Twelve screw heads at the bottom of a pocket in a robot's shoulder need a lid against sparks and metal dust. Seen from outside, with the shoulder's axis as zero and the arm pointing up, the pocket is a half circle of R86 below and ends in a flat 70 mm above, with R38 corners. Its floor lies 28 mm deep up to the axis; above that the arm thickens, and the wall at the flat is nearly 60 mm high. The heads stand in recesses in the floor, on Ø128, and end 1 mm below it; the recesses reach 69 mm up. M10 threads are at the centre and at 52.8 mm to each side, 30.5 below. The lid carries no load and comes off when the screws are checked. Yearly need: 300.

Because the heads end below the floor, a flat plate is enough; nothing has to be dished or bent. It follows the pocket 1 mm smaller all round: R85 below, a flat at 69 and R37 corners. It can then be lifted out of a painted pocket, and still covers the recesses, though at the top by only 0.07 mm. The holes would let it sit 0.5 mm low and leave a slit there, so it is pushed up toward the flat while its screws are tightened.

It is 4 mm mild steel. That stays flat on only three screws and shrugs off sparks that would burn a plastic lid. The three holes are 11 mm for M10. Their triangle isn't symmetrical top to bottom, but the flat already allows only one way in.

Laser cutting gives outline and holes in one step. Zinc plating protects the cut edges, which paint would cover thinly.

The model, in OpenSCAD:

```openscad
// Shoulder plate. Y is the shoulder's axis, with outside toward -Y, and the arm points to +Z; the pocket's floor lies at y = -150.

$fn = 192;

CLEARANCE = 11;  // M10
PLATE = 4;
HUB_POCKET = [86, 70];  // radius, to its flat side
HUB_FLOOR = -150;
CENTRE = [0, 0];
eps = 0.01;

// Points on a circle at the given angles.
function polar(d, angles, centre = CENTRE) =
    [for (a = angles) centre + d / 2 * [cos(a), sin(a)]];

SHOULDER_PLATE_POINTS = concat([CENTRE], polar(122, [210, 330]));

module hub_pocket(more) {
    r = HUB_POCKET[0] + more;
    flat = HUB_POCKET[1] + more;
    corner = 38 + more;

    hull() {
        intersection() {
            circle(r);
            translate([-r - eps, -r - eps]) square([2 * (r + eps), r + eps]);
        }
        for (s = [-1, 1])
            translate([s * (r - corner), flat - corner]) circle(corner);
    }
}

module shoulder_plate() {
    translate([0, HUB_FLOOR, 0])
        rotate([90, 0, 0])
            linear_extrude(PLATE)
                difference() {
                    hub_pocket(-1);
                    for (p = SHOULDER_PLATE_POINTS)
                        translate(p) circle(d = CLEARANCE);
                }
}

shoulder_plate();
```
